A crank lifts one corner of a loaded pallet-shuttle deck through a roller, and the roller needs a track that lasts. Datum: the roller's top line, its mid-position, and the inner face of the beam that carries the track.

- Roller: hardened steel, 35 in diameter, running over depths 0 to 17.5, and 20 mm each way along the track.
- Beam: structural steel, 15.9 thick. It has a window 67 wide whose upper edge lies 12 above the datum.
- Beam threads: M6, 16 either side of the middle, 27 above the datum.
- Load 3.8 kN upward; a million strokes.
- Another roller turns at depth 27, so end before 25.
- Dry, down to −30 °C, lightly greased.
- 1600 a year.

Contact pressure picks the material. For 3.8 kN on 17.5 mm of line contact, 0.418 × √(3800 × 206 000 / (17.5 × 17.5)) is about 670 MPa. Structural steel would be at its yield under the surface and would roll in over a million strokes. O1, oil-hardened to 58 HRC, stands it.

The block is milled soft, hardened, and then ground on the running face only. It is 60 mm long, which leaves 10 mm beyond the roller's travel at each end.

A lip 12 mm high and 22 deep reaches into the beam's window and bears on its upper edge. The load goes straight into the beam, and the two M6 screws, in 6.6 mm holes, only keep the block in place. The flange that takes them is about 6 mm thick and lies on the beam's outer face, inside the 25 mm limit. A round relief of 4.8 mm runs along the inner corner, because a sharp one could crack in the quench.

The part in CadQuery (millimetres):

```python
"""Track block. Hardened track over a crank's roller; its lip bears in the beam's window.

The origin is the brief's datum: x runs along the track, y points up and z is the depth.
"""

import cadquery as cq

T16 = 15.88
CLEAR = {3: 3.4, 4: 4.5, 5: 5.5, 6: 6.6, 8: 9, 10: 11, 12: 13.5}  # clearance holes
BEAM_T = T16
BLOCK_L, BLOCK_H, BLOCK_T, BLOCK_LIP, BLOCK_SCREW = 60, 40, 22, 12, (16, 27)
BLOCK_RELIEF = 4.763

block = (
    cq.Workplane("YZ")
    .moveTo(0, 0)
    .lineTo(BLOCK_LIP, 0)
    .lineTo(BLOCK_LIP, BEAM_T)
    .threePointArc(
        (BLOCK_LIP + BLOCK_RELIEF / 2, BEAM_T + BLOCK_RELIEF / 2),
        (BLOCK_LIP + BLOCK_RELIEF, BEAM_T),
    )  # no sharp corner to crack in the quench
    .lineTo(BLOCK_H, BEAM_T)
    .lineTo(BLOCK_H, BLOCK_T)
    .lineTo(0, BLOCK_T)
    .close()
    .extrude(BLOCK_L / 2, both=True)
    .copyWorkplane(cq.Workplane("XY", origin=(0, 0, BLOCK_T)))
    .pushPoints([(way * BLOCK_SCREW[0], BLOCK_SCREW[1]) for way in (-1, 1)])
    .hole(CLEAR[6])
)

result = block
```
